Each planet gear in the output stage of a robot joint needs a fixed axle. There are three in a joint, so 3,000 a year.

The axle stands between two aluminium cheeks, 10.6 mm apart. The front one is 8.5 thick, the rear one 3 thick, and both have reamed 7.00 holes in line. The rear cheek is screwed on last and must seat on its own posts, never on the axle. On the axle run a needle cage of 8 × 11 × 10, without an inner ring, and a loose thrust washer at each end, 8.1 in the bore and 0.2 thick. A washer must not be able to slip into a gap at the end of the running surface.

At the joint's peak of 150 N m the planet pushes sideways with 2.2 kN. The axle must not creep out or protrude behind the rear cheek. It works in gear grease.

The needles roll straight on the pin, so it is bearing steel, 100Cr6: turned, hardened through and ground.

The running surface is 8 mm across, as the cage asks. Held at both ends, it bends with about 2,200 × 10.6 / 8 = 2.9 N m, which is only 85 MPa even where it is 7.03 across. Both ends step down to about 7, and the shoulders trap the pin between the cheeks.

The shoulders are 10.5 apart, give or take 0.03. That leaves 0.07 to 0.13 of room, so the rear cheek always seats on its posts, and a 0.2 washer can't get under a shoulder.

The front end is 7.03 across and 7 long, and presses into the thick cheek. Half the load there averages about 23 MPa on the aluminium. The rear end is 6.98, so the cheek goes on over all three pins by hand. It is 2.8 long and ends 0.3 inside the cheek's outer face, or 0.2 if the pin takes up its room.

CAD program (FreeCAD, mm):

```python
"""Output pin."""

import FreeCAD as App
import Part
from FreeCAD import Vector

SLIDE = 0.02  # the play of the rear end in its cheek
PRESS = 0.03  # the interference of the front end in its aluminium cheek
EDGE = 0.2  # the rear end is so much shorter than its cheek is thick
CARRIER_PLATE_T = 3
OUT_FACE = 10
SIDE_ROOM = 0.3
OUT_PIN_D = 8
OUT_PIN_END_D = 7
OUT_PIN_SEAT_L = 7
PIN_PLAY = 0.1  # a pin's shoulders are so much closer than its carrier's cheeks, which clamp on the posts


def half_section(*corners):
    """The section of a turned piece through corners (diameter, z) or (diameter, z, chamfer)."""
    points = [Vector(d / 2, 0, z) for d, z, *_ in corners]
    outline = []
    for i, corner in enumerate(corners):
        point = points[i]
        if len(corner) == 3:
            size = corner[2]
            for neighbour in (points[i - 1], points[(i + 1) % len(points)]):
                outline.append(point + (neighbour - point).normalize() * size)
        else:
            outline.append(point)
    return Part.Face(Part.makePolygon(outline + [outline[0]]))


def pin_section(journal, end, press, face, seat_l, plate_t):
    """A planet's pin, shut in between its carrier's cheeks by its two shoulders; the one that stops on the front cheek is z = 0, and the front end points up."""
    seat, spigot, low = end + press, end - SLIDE, PIN_PLAY - face - 2 * SIDE_ROOM
    foot = low - plate_t + EDGE
    return half_section((0, foot), (spigot, foot, 0.3), (spigot, low), (journal, low), (journal, 0), (seat, 0), (seat, seat_l, 0.3), (0, seat_l))


def output_pin_section():
    return pin_section(OUT_PIN_D, OUT_PIN_END_D, PRESS, OUT_FACE, OUT_PIN_SEAT_L, CARRIER_PLATE_T)


pin = output_pin_section().revolve(Vector(0, 0, 0), Vector(0, 0, 1), 360)

result = pin
Part.show(result)
```
